A stainless rod, 20 mm thick and 510 mm long, pins an underwater vehicle's bow to its deck cradle. It lies level and fore-and-aft, and is drawn out forward by hand before launch. You are designing the piece that carries the rod on the cradle's bow post; two a year.

Take the rod's axis above the post's centre as datum. The post is a steel tube, 60 mm square, and ends 30 mm below the axis. Two steel cheeks, 60 mm apart inside, rise on both sides of it and are welded on. The vehicle's socket holds the rod 310 mm aft of the post's centre, and can push it sideways there with 500 N. The rod must be locked in place without loose parts, by someone in gloves with a key. Salt spray, painted steel.

The post and cheeks leave a 60 mm square place round the axis, so a length of 60 mm square S235 bar fills it and welds to all three. It is sawn to 165 mm and tumbled to break its edges.

Length is the real choice. The bar reaches from 70 mm aft of the post's centre to 95 mm ahead of it, so the rod stands out only 240 mm to the socket. It then bends to 500 × 240 / 785 = 153 MPa, and presses on the near end of the bore with 1.2 kN. On the post's own 60 mm it would be 178 MPa and 2.8 kN.

The bore is 20.5 mm, loose enough to slide by hand. An M10 thread goes down into it from the top, 30 mm from the fore end, for a screw that presses on the rod and stays in the guide. Bore and thread are cut after welding, so that heat can't pull them out of line.

CAD program (FreeCAD, mm):

```python
"""Rod guide. z runs forward along the rod's axis from the guide's aft end, 70 mm aft of the post's centre; y is up.
GUIDE_X and ROD_SCREW_X are counted along the vehicle, where the post's centre is at 3730."""

import FreeCAD as App
import Part
from FreeCAD import Vector

POST_W = 60
GUIDE_X = (3660, 3825)
ROD_D = 20
ROD_SCREW_X = GUIDE_X[1] - 30
UP = Vector(0, 0, 1)

length = GUIDE_X[1] - GUIDE_X[0]
guide = Part.makeBox(POST_W, POST_W, length, Vector(-POST_W / 2, -POST_W / 2, 0))
rod_hole = Part.makeCylinder((ROD_D + 0.5) / 2, length, Vector(0, 0, 0), UP)
screw_hole = Part.makeCylinder(10 / 2, POST_W / 2 - 4, Vector(0, POST_W / 2, ROD_SCREW_X - GUIDE_X[0]), Vector(0, -1, 0))
guide = guide.cut(rod_hole).cut(screw_hole)

result = guide
Part.show(result)
```
